Air from a bee smoker's bellows jumps an open gap and enters the fire can low in its wall. This part catches it. Distances are from the can's vertical axis towards the bellows; heights are from the ground.

- Can wall: outside radius 51 mm, 0.38 mm thick, with a round hole of 19.5 mm centred 22.5 mm up.
- Bellows' outlet: 12 mm bore at the same height, its face 82.5 mm out. Leave 15 to 25 mm of open gap, so that the jet drags in more air.
- A loose grate stands inside on three legs, 12 mm wide, at radius 47.5 mm; its plate is 37.6 mm up. No leg may come to stand across the air's way.
- If a leg lands on the part while fuel is tamped, it presses with 10 N, about 3 mm inside the wall.
- 250 °C, ash and damp; it must never work loose.
- Yearly need: 30,000.

A plain tube does this if it reaches far enough both ways. I use stainless 304 tube, 19 mm outside with a 0.5 mm wall, 25 mm long once beaded. The 18 mm bore is half as wide again as the 12 mm jet, which leaves room for the air it drags along.

Outside, the tube ends 61 mm from the axis and leaves a gap of 21.5 mm. Inside, it ends at 36 mm, well past the legs at 47.5 mm. A leg can then only stand beside the tube or land on top of it, never across its mouth.

It slides through the 19.5 mm hole with 0.25 mm a side. It is then bulged from its outer end into a bead on each face of the wall, 1 mm proud and 1 mm wide, and swells to fill the hole between them. That grips thin sheet without welding, and a 10 N push 3 mm from the wall is little for it.

The part in OpenSCAD (millimetres):

```openscad
// Inlet tube. A short tube that grips the barrel's wall between two beads.
//
// The origin is on the can's axis, 22.5 mm above the ground; X points to the bellows.

$fn = 96;

SHEET = 0.38; // the can's wall
BARREL_R = 51; // outside; its welded seam lies on the far side
INLET_D = 19;
INLET_WALL = 0.5;
INLET_OUT = 10;
INLET_HOLE = INLET_D + 0.5; // the tube swells into it as it is beaded
INLET_BEAD = 1; // on each side of the wall
INLET_IN = 15; // it reaches in past the grate's legs, so that none can stand across it

inside = BARREL_R - SHEET;
eps = 0.01;

module ring(low, high) {
    linear_extrude(2 * INLET_D, center = true)
        difference() {
            circle(high, $fn = 360);
            circle(low, $fn = 360);
        }
}

// A collar around the tube, curved like the barrel's wall
module band(d, low, high) {
    intersection() {
        rotate([0, 90, 0])
            cylinder(d = d, h = BARREL_R + INLET_OUT);
        ring(low, high);
    }
}

module tube() {
    translate([BARREL_R - INLET_IN, 0, 0])
        rotate([0, 90, 0])
            cylinder(d = INLET_D, h = INLET_IN + INLET_OUT);
    band(INLET_D + 2 * INLET_BEAD, inside - INLET_BEAD, inside);
    band(INLET_HOLE, inside - eps, BARREL_R + eps); // runs into both beads
    band(INLET_D + 2 * INLET_BEAD, BARREL_R, BARREL_R + INLET_BEAD);
}

module bore() {
    rotate([0, 90, 0])
        cylinder(r = INLET_D / 2 - INLET_WALL, h = BARREL_R + INLET_OUT + eps);
}

difference() {
    tube();
    bore();
}
```
